The shoulder joint of a heavy robot needs an upright that carries both its reducer and its motor. Take as datum the point where the vertical waist axis meets the turret's flat top.

The shoulder axis runs level from side to side, 150 ahead and 218 up. On it, the reducer's case bears on a face 36 to the right: pilot 200 × 32, sixteen M10 on a 218 circle. Four of the sixteen also hold the two blocks of the joint's hard stop. The motor's flange bears on a face 32 to the left: 130 square, spigot 110, four M8 on a 145 circle. Both seats must run in line, and the space between holds grease.

The waist motor stands on the same deck, 130 square and 213 tall, centred 42 behind and 102 left, turned by 22.5°. Above its flange, 12 thick, each corner is cut back by 38. Keep clear of it. The deck is iron, 29 thick, and reachable from below. A foam cover needs two M5 posts: one 233 ahead, 76 left and 296 up, leaning 47° forward from upright, and one 185 ahead, 20 right and 56 up, pointing ahead.

The joint holds 1,400 N m and peaks at 4,000 N m. Annual need: 300.

A ring on a short neck does the job, in sand-cast iron, which is stiff and cheap at this volume. Reducer seat, motor seat and sole are machined. The motor's spigot is bored through from the reducer's side, so both seats come from one set-up and run in line.

The neck widens upward from a sole 130 × 124. Pockets on both sides leave a 24 mm web between flanges about 21 thick at the bottom. At the pocket the 4,000 N m gives about 20 MPa: 4,000,000 × 69 / 13.9 million mm⁴.

Four M16 screws come up from under the deck, 86 × 84 apart. At the peak the rear two each take about 18 kN. Two pins place the sole. It begins 44 ahead of the waist axis, just clear of the other motor. Higher up the ring overhangs the sole towards that motor, and clears its cut corners by over 10.

A bead round the ring gives the first set-up something to clamp. Two grease ports open on the motor's side, and two threads take cover posts.

The part in build123d (millimetres):

```python
"""Shoulder bracket. x runs ahead, y to the left and z up, from a point on the waist axis 62 below the deck's top. J1 is the waist, J2 the shoulder."""

import math
from functools import cache
from typing import NamedTuple
from build123d import *

X, Y, Z = Vector(1, 0, 0), Vector(0, 1, 0), Vector(0, 0, 1)
PITCH = {3: 0.5, 4: 0.7, 5: 0.8, 6: 1, 8: 1.25, 10: 1.5, 12: 1.75, 16: 2, 20: 2.5}
TAP_DRILL = {3: 2.5, 4: 3.3, 5: 4.2, 6: 5, 8: 6.8, 10: 8.5, 12: 10.2, 16: 14, 20: 17.5}
CLEARANCE = {3: 3.4, 4: 4.5, 5: 5.5, 6: 6.6, 8: 9, 10: 11, 12: 13.5, 16: 17.5, 20: 22}
COUNTERBORE = {4: 8, 5: 10, 6: 11, 8: 15, 10: 18, 12: 20, 16: 26, 20: 36}
WASHER = {5: (5.3, 10, 1), 6: (6.4, 12, 1.6), 10: (10.5, 20, 2), 12: (13, 24, 2.5)}  # bore, across, thick
WIDE_WASHER = (5.3, 15, 1.2)  # ISO 7093
LEAD_IN = 0.5  # chamfer of every seat, spigot and shaft end
RAMP = (2.5, 30)  # the lead-in of a seat that an O-ring slides into: deep, and its angle to the axis
TIGHT = 0.02
STOCK, DRAFT, CAST_FILLET = 3, 1.5, 4  # of the castings
MOTOR_GLAND = (1.15, 2)


def at(point, way, x=None):
    """The place at a point whose z runs along a way."""
    return Plane(Vector(point), x_dir=x, z_dir=way).location


def polar(r, angle):
    return r * math.cos(math.radians(angle)), r * math.sin(math.radians(angle))


def spots(place, points):
    return tuple(place * Pos(*p) for p in points)


def circle_of(place, across, count, first=0):
    return spots(place, [polar(across / 2, first + 360 * k / count) for k in range(count)])


def radial(r, z, angles):
    return tuple(at((*polar(r, a), z), (*polar(1, a), 0)) for a in angles)


def lifted(places, by):
    return tuple(p * Pos(0, 0, by) for p in places)


def reversed_at(places, by=0):
    return tuple(p * Pos(0, 0, by) * Rot(180, 0, 0) for p in places)


def seen_from(place, places):
    return tuple(place.inverse() * p for p in places)


def polygon(points, plane=Plane.XY):
    return Face(Wire.make_polygon([plane.from_local_coords(p) for p in points]))


def half_section(profile):
    return polygon(profile, Plane.XZ)


def round_body(profile, place=Location()):
    return Solid.revolve(half_section(profile), 360, Axis.Z).moved(place)


def rod(across, start, end, place=Location()):
    return Solid.make_cylinder(across / 2, end - start, Plane.XY.offset(start)).moved(place)


def block(x, y, z):
    return Solid.make_box(x[1] - x[0], y[1] - y[0], z[1] - z[0], Plane((x[0], y[0], z[0])))


def side_plane(y=0):
    """The plane at y on which sketches are drawn in x and z; it looks along -y."""
    return Plane.XZ.offset(-y)


def rounded(points, radii):
    """A polygon whose corners have these radii."""
    with BuildSketch(mode=Mode.PRIVATE) as sketch:
        Polygon(*points, align=None)
        for point, r in zip(points, radii if isinstance(radii, (list, tuple)) else [radii] * len(points)):
            if r > 0:
                fillet(sketch.vertices().sort_by_distance(point)[0], r)
    face = sketch.face()
    return face if face.normal_at().Z > 0 else -face


def cast_round(profile, place=Location(), room=False):
    """A round part of a casting, or a room in it, with a fillet in each hollow corner of the metal."""
    points, radii = [Vector(p) for p in profile], []
    sense = math.copysign(1, sum(a.cross(b).Z for a, b in zip(points, points[1:] + points[:1]))) * (1 if room else -1)
    for a, b, c in zip([points[-1], *points], points, [*points[1:], points[0]]):
        radii.append(CAST_FILLET * (b.X > 0 and sense * (b - a).normalized().cross((c - b).normalized()).Z > 0.5))
    return Solid.revolve(rounded(profile, radii).moved(Plane.XZ.location), 360, Axis.Z).moved(place)


def edges_at(shape, axis, value):
    return [e for e in shape.edges() if all(abs(axis.dot(e.position_at(t)) - value) < 1e-3 for t in (0, 0.3, 1))]


def drafted(face, y0, y1, parting=0):
    """An outline in x and z as a casting has it: true at the parting, leaning in towards y0 and y1."""
    flat = face.moved(side_plane(parting).location)
    halves = [Solid.extrude_taper(f, (0, y - parting, 0), DRAFT) for f, y in ((flat, y0), (-flat, y1)) if y != parting]
    return halves[0].fuse(*halves[1:]) if halves[1:] else halves[0]


class Holes(NamedTuple):
    """Like holes. Each place is a mouth, its z out of the work; sink is a counterbore or spot face above it (across, high)."""
    places: tuple
    d: float
    depth: float
    kind: str = "drill"  # or "tap", "ream"
    through: bool = False
    sink: tuple = ()
    rise: float = 0  # of the sink's floor towards its wall, if a pointed drill makes it

    @property
    def core(self):
        return {"drill": self.d, "ream": round(self.d) - (0.2 if self.d < 13 else 0.25), "tap": TAP_DRILL.get(self.d)}[self.kind]

    @property
    def drilled(self):
        """How deep the drill's full diameter goes."""
        return self.depth + {"drill": 0, "ream": 0.5, "tap": round(2 * PITCH.get(self.d, 1), 1)}[self.kind] * (not self.through)

    def cutters(self):
        core = self.core / 2
        tip = [(0, -self.depth)] if self.through else [(0, -self.drilled - core * math.tan(math.radians(20))), (core, -self.drilled), (core, -self.depth)]
        top = [(self.sink[0] / 2, self.rise), (self.sink[0] / 2, self.sink[1]), (0, self.sink[1])] if self.sink else [(0, 0)]
        profile = [*tip, (self.d / 2, -self.depth), (self.d / 2, 0), *top]
        cutter = round_body([p for p, q in zip(profile, profile[1:] + [None]) if p != q])
        return [cutter.moved(p) for p in self.places]

    def within(self, place):
        return self._replace(places=seen_from(place, self.places))

    def threads(self):
        return [{"male": False, "d": self.d, "pitch": PITCH[self.d], "from": list(p.position), "to": list((p * Pos(0, 0, -self.depth)).position)} for p in self.places]


class Screws(NamedTuple):
    """Like screws. Each place lies on the face that is tapped, its z towards the head, which bears grip above it."""
    places: tuple
    size: int
    length: int
    grip: float
    standard: str = "ISO4762"

    @property
    def heads(self):
        return lifted(self.places, self.grip)

    def tapped(self, through=0, deep=0):
        """through: the wall that the holes pass. deep: for a set of which only some holes break through."""
        return Holes(self.places, self.size, through or deep or math.ceil(self.length - self.grip + 1.5 * PITCH[self.size]), "tap", bool(through))

    def clear(self, sunk=0, wall=0):
        """The holes in the piece under the heads, which is wall thick if others lie below it."""
        return Holes(self.heads, CLEARANCE[self.size], wall or self.grip, through=True, sink=(COUNTERBORE[self.size], sunk) if sunk else ())

    def under_washers(self, sunk):
        """The holes, with a spot face for each washer."""
        _, across, thick = WASHER[self.size]
        return Holes(lifted(self.heads, -thick), CLEARANCE[self.size], self.grip - thick, through=True, sink=(across + 2, sunk))


class Bore(NamedTuple):
    """A round seat or room, from its mouth down. cored: the hole that is there already; stock: what stands above the mouth."""
    place: Location
    d: float
    depth: float
    fit: bool = False
    cored: float = 0
    stock: float = 0
    lead: tuple = (LEAD_IN, 45)

    def cutters(self):
        r, (deep, angle) = self.d / 2, self.lead
        mouth = [(r, -deep), (r + deep * math.tan(math.radians(angle)), 0)] if self.fit and not self.stock else [(r, self.stock)]
        return [round_body([(0, -self.depth), (r, -self.depth), *mouth, (0, self.stock)], self.place)]


class Flat(NamedTuple):
    """A milled face: a circle across, or an oblong (x, y), free all round. hollow: across the middle that needs no cut."""
    place: Location
    size: object
    stock: float = STOCK
    hollow: float = 0

    def cutters(self):
        if isinstance(self.size, tuple):
            return [block(*((-s / 2, s / 2) for s in self.size), (0, self.stock + 1)).moved(self.place)]
        return [rod(self.size, 0, self.stock + 1, self.place)]


def gripping(sleeve):
    """The hole in the foam that keeps a sleeve from dropping out."""
    return round(0.97 * sleeve[1], 1)


class Post(NamedTuple):
    """A kind of hexagon standoff: its thread, its flats, and its stud's size and length."""
    thread: int
    flats: float
    stud: int
    stud_long: int


class Fixings(NamedTuple):
    """Sunk screws of a cover, each through a crush sleeve into a standoff of this length (0: none) that stands at a place. wide: on a wide washer."""
    places: tuple
    length: int
    wide: bool = False

    @property
    def post(self):
        return HEAVY_POST if self.length > LIGHT_POST_MOST else LIGHT_POST

    @property
    def pad(self):
        return PAD + 6 * self.wide

    def tapped(self, through=0, spot=0):
        size, inside = self.post[2:] if self.length else (COVER_SCREW, DIRECT_SCREW - UNDER_HEAD)
        return Holes(self.places, size, through or math.ceil(inside + 1.5 * PITCH[size]), "tap", bool(through), (PAD + 2 if self.length else self.pad + 2, spot) if spot else ())

    def pads(self):
        return [rod(self.pad, self.length + SLEEVE_FLANGE, self.length + 24, p) for p in self.places]

    def holes(self, sunk=24):
        """In the cover: the sleeve's hole, and room for the screw's head. Without a washer the floor is a cone of 118 degrees, which the head presses into."""
        hole = gripping(COVER_SLEEVE)
        across, rise = (WIDE_WASHER[1] + 1, 0) if self.wide else (HEAD_ROOM, (HEAD_ROOM - hole) / 2 / math.tan(math.radians(59)))
        return Holes(lifted(self.places, self.length + UNDER_HEAD), hole, UNDER_HEAD, through=True, sink=(across, sunk), rise=rise)

    def cutters(self):
        return self.holes().cutters() + [rod(PAD + 1, self.length - 1, self.length + SLEEVE_FLANGE, p) for p in self.places]

    def screws(self):
        return Screws(lifted(self.places, self.length), COVER_SCREW, STANDOFF_SCREW if self.length and not self.wide else DIRECT_SCREW, UNDER_HEAD + WIDE_WASHER[2] * self.wide, "ISO7380")


class Motor(NamedTuple):
    """An AC servo motor: flange on z = 0, shaft below it. shaft is (across, out, seat), key (wide, long), lengths are stator, brake, encoder.
    one_plug: how far from the flange its only plug stands, if power and encoder share a lead."""
    name: str
    square: int
    flange: int
    spigot: tuple
    bolts: tuple
    shaft: tuple
    key: tuple
    end_screw: int
    lengths: tuple
    grams: tuple
    one_plug: int = 0

    def screws(self, place, length):
        return Screws(circle_of(place, self.bolts[0], 4, 45), self.bolts[1], length, self.flange)

    def gland(self, place):
        return Bore(place, self.spigot[0] + 2 * MOTOR_GLAND[1], MOTOR_GLAND[0], cored=self.spigot[0])

    def seat(self, place):
        """The gland is its lead-in."""
        deep = MOTOR_GLAND[0]
        return [Bore(place * Pos(0, 0, -deep), self.spigot[0], self.spigot[1] + 1 - deep, True, stock=deep), self.gland(place)]

    def through_seat(self, place, wall):
        """Bored through a wall from the reducer's side, so that both seats run in line."""
        return [Bore(place * Pos(0, 0, -wall) * Rot(180, 0, 0), self.spigot[0], wall + STOCK + 1, True, stock=1), self.gland(place)]


class Reducer(NamedTuple):
    """A two-stage cycloidal reducer: its case bears on z = 0, its carrier's face lies at out. Pairs are (across, long); bolts (circle, size, count)."""
    name: str
    flange: tuple
    pilot: tuple
    nose: int
    carrier: int
    out: int
    case_bolts: tuple
    carrier_bolts: tuple
    bore: int
    grams: tuple

    def on_carrier(self, place):
        across, _, count = self.carrier_bolts
        return circle_of(place * Pos(0, 0, self.out), across, count, 180 / count)

    def pin(self, place):
        """The place of the diamond pin, between two of the carrier's screws, as it lies in the link. Its x points away from the axis."""
        return reversed_at([place * Pos(self.carrier_bolts[0] / 2, 0, self.out)])


class Stop(NamedTuple):
    """The blocks of a hard stop. They lie on a reducer's bolt circle between two radii; fixed are the case screws at which one begins, dog is the angle of the one on the arm."""
    reducer: Reducer
    radii: tuple
    high: int
    fixed: tuple
    dog: float

    @property
    def grip(self):
        return self.high - self.reducer.case_bolts[1] - 1

    def screws(self, places, length, under=0):
        across, size, count = self.reducer.case_bolts
        return Screws(tuple(p for place in places for p in spots(place, [polar(across / 2, side * 180 / count) for side in (-1, 1)])), size, length, under + self.grip)

    def on_case(self, place):
        return [place * Rot(0, 0, (k + 0.5) * 360 / self.reducer.case_bolts[2]) for k in self.fixed]

    def middle(self, place):
        """Half way between a block's two screws."""
        return place * Pos(self.reducer.case_bolts[0] / 2, 0)

    def free(self, case_places):
        """The case screws that carry no block."""
        return tuple(p for k, p in enumerate(case_places) if k not in self.fixed and k - 1 not in self.fixed)


def cutters(features):
    return [solid for feature in features for solid in feature.cutters()]


J2_AHEAD = 150
J2_HIGH = 1180
TURRET_Z = 900
SHOULDER = J2_HIGH - TURRET_Z
LARGE = Motor("AC servo motor 2.5 kW 200 V 12 Nm 2000 rpm with shaft seal, thermal protector, 24 V brake of 20 Nm and absolute encoder", 130, 12, (110, 5), (145, 8), (22, 65, 20), (6, 18), 8, (135, 42, 36), (5900, 2600, 1700, 300))
J2_REDUCER = Reducer("cycloidal reducer, size 160N, 156:1, 1600 Nm", (238, 26), (200, 32), 190, 165, 70, (218, 10, 16), (136, 12, 12), 0, (7700, 14000, 350))
GREASE_THREAD = 6
COVER_SCREW, STANDOFF_SCREW, DIRECT_SCREW, UNDER_HEAD, HEAD_ROOM, PAD = 5, 12, 16, 6, 11, 16
LIGHT_POST = Post(COVER_SCREW, 8, 5, 8)
HEAVY_POST = Post(COVER_SCREW, 13, 8, 12)
LIGHT_POST_MOST = 70
COVER_SLEEVE = (5.3, 7, PAD, UNDER_HEAD)
SLEEVE_FLANGE = 1
TURRET_ROOF = 35
TURRET_TOP = 62
BRACKET_BOLTS = Screws(spots(at((0, 0, TURRET_TOP), -Z, X), [(x, y) for x in (66, 152) for y in (-42, 42)]), 16, 50, TURRET_TOP - TURRET_ROOF)
BRACKET_DOWELS = spots(Pos(109, 0, TURRET_TOP), [(0, -42), (0, 42)])
SKIRT_Z, SKIRT_ROOT, SKIRT_STANDOFF = 13, 134, 55
J2_FACE, J2_MOTOR_Y, BRACKET_R, BRACKET_END, BRACKET_FOOT, BRACKET_BACK = -36, 32, 123, 90, 62, 50
J2_AT = at((J2_AHEAD, J2_FACE, SHOULDER), -Y, X)
J2_MOTOR = at((J2_AHEAD, J2_MOTOR_Y, SHOULDER), Y, -Z)
J2_RING = [(0, J2_FACE - STOCK), (BRACKET_R - 1, J2_FACE - STOCK), (BRACKET_R, -6), (BRACKET_R + 7.5, -6), (BRACKET_R + 8, 0), (BRACKET_R + 7.5, 6), (BRACKET_R, 6), (BRACKET_R - 8, BRACKET_END), (99, BRACKET_END), (97, J2_MOTOR_Y + STOCK), (0, J2_MOTOR_Y + STOCK)]  # the bead at the parting is for clamping
J2_RING_ROOM = [(0, J2_FACE - 10), (97, J2_FACE - 10), (95, 0), (0, 0)]
BRACKET_SOLE = ([(44, TURRET_TOP - 5), (174, TURRET_TOP - 5), (174, 106), (44, 106)], 6)
BRACKET_NECK = ([(46, 80), (172, 80), (236, 215), (62, 215)], 6)
BRACKET_POCKET, BRACKET_WEB = ([(72, 112), (166, 112), (182, 150), (72, 172)], 10), 12
J2_CASE_PLACES = circle_of(J2_AT, J2_REDUCER.case_bolts[0], J2_REDUCER.case_bolts[2])
J2_STOP = Stop(J2_REDUCER, (97, 121), 28, (0, 5), 285)  # met 3 degrees past each end of the range
J2_CASE_SCREWS = Screws(J2_STOP.free(J2_CASE_PLACES), 10, 40, J2_REDUCER.flange[1])
J2_STOP_SCREWS = J2_STOP.screws(J2_STOP.on_case(J2_AT), 55, J2_REDUCER.flange[1])
J2_MOTOR_SCREWS = LARGE.screws(J2_MOTOR, 25)
J2_GREASE = spots(J2_MOTOR, [(-76, 0), (0, -76)])
DRUM_SCREW_ANGLE = 47
DRUM_FIXINGS = [
    Fixings(radial(SKIRT_ROOT, SKIRT_Z, (30, 68)), SKIRT_STANDOFF),
    Fixings((at((J2_AHEAD, 76, SHOULDER), Z, X) * Rot(0, DRUM_SCREW_ANGLE, 0) * Pos(0, 0, 114),), 25),
    Fixings((at((185, -20, 118), X),), 35),
]


def dowel_holes(places, across, depth, pressed=True):
    return Holes(tuple(places), round(across - TIGHT * pressed, 2), depth, "ream")


def hollow_corners(shape, y=None):
    """The edges at which two faces meet in an inside corner; with y, those in that plane."""
    def hollow(edge):
        middle = edge.position_at(0.5)
        normals = [f.normal_at(middle) for f in shape.faces() if any(edge.is_same(e) for e in f.edges())]
        return normals[0].dot(normals[-1]) < 0.85 and shape.is_inside(middle + (normals[0] - normals[-1]).normalized() * 0.3)
    return [e for e in (shape.edges() if y is None else edges_at(shape, Y, y)) if hollow(e)]


def grease_holes(places, wall):
    return [Holes(places, TAP_DRILL[GREASE_THREAD], wall, through=True), Holes(places, GREASE_THREAD, 9, "tap")]


def reducer_seat(reducer, place, cored):
    return Bore(place, reducer.pilot[0], reducer.pilot[1] + 1, True, cored, lead=RAMP)


BRACKET_CUTS = [
    Flat(at((109, 0, TURRET_TOP), -Z, X), (136, 130), 5), Flat(J2_AT, 2 * BRACKET_R + 2, hollow=190), reducer_seat(J2_REDUCER, J2_AT, 190),
    Bore(J2_AT * Pos(0, 0, J2_FACE), J2_REDUCER.carrier + 7, STOCK, stock=1),  # room for the carrier, and for the grease behind it
    Bore(J2_MOTOR * Pos(0, 0, STOCK + 1), 190, STOCK + 1, cored=106), *LARGE.through_seat(J2_MOTOR, J2_MOTOR_Y),
    J2_CASE_SCREWS.tapped(), J2_STOP_SCREWS.tapped(), J2_MOTOR_SCREWS.tapped(), BRACKET_BOLTS.tapped(), dowel_holes(reversed_at(BRACKET_DOWELS), 10, 13, False),
    *grease_holes(J2_GREASE, J2_MOTOR_Y + 1), DRUM_FIXINGS[1].tapped(spot=4), DRUM_FIXINGS[2].tapped(spot=12),
]


@cache
def bracket_outside():
    """The turret's upright is a casting of its own, so that a short tool reaches the J1 motor's seat"""
    ring, pocket = at((J2_AHEAD, 0, SHOULDER), Y), rounded(*BRACKET_POCKET)
    with BuildPart() as bracket:
        add([drafted(rounded(*BRACKET_SOLE), -BRACKET_FOOT, BRACKET_FOOT), drafted(rounded(*BRACKET_NECK), J2_FACE + 2, BRACKET_BACK)])
        add([drafted(pocket, -BRACKET_WEB, J2_FACE, J2_FACE), drafted(pocket, BRACKET_WEB, BRACKET_BACK + 2, BRACKET_BACK + 2)], mode=Mode.SUBTRACT)
        add(rod(2 * BRACKET_R - 12, -60, 60, ring), mode=Mode.SUBTRACT)
        add(cast_round(J2_RING, ring))
        add(cast_round(J2_RING_ROOM, ring, True), mode=Mode.SUBTRACT)
        for y in (-BRACKET_WEB, BRACKET_WEB, BRACKET_BACK):
            fillet(hollow_corners(bracket.part, y), CAST_FILLET)
    return bracket.part


@cache
def make_shoulder_bracket():
    with BuildPart() as bracket:
        add(bracket_outside())
        add(cutters(BRACKET_CUTS), mode=Mode.SUBTRACT)
    return bracket.part


result = make_shoulder_bracket()
```
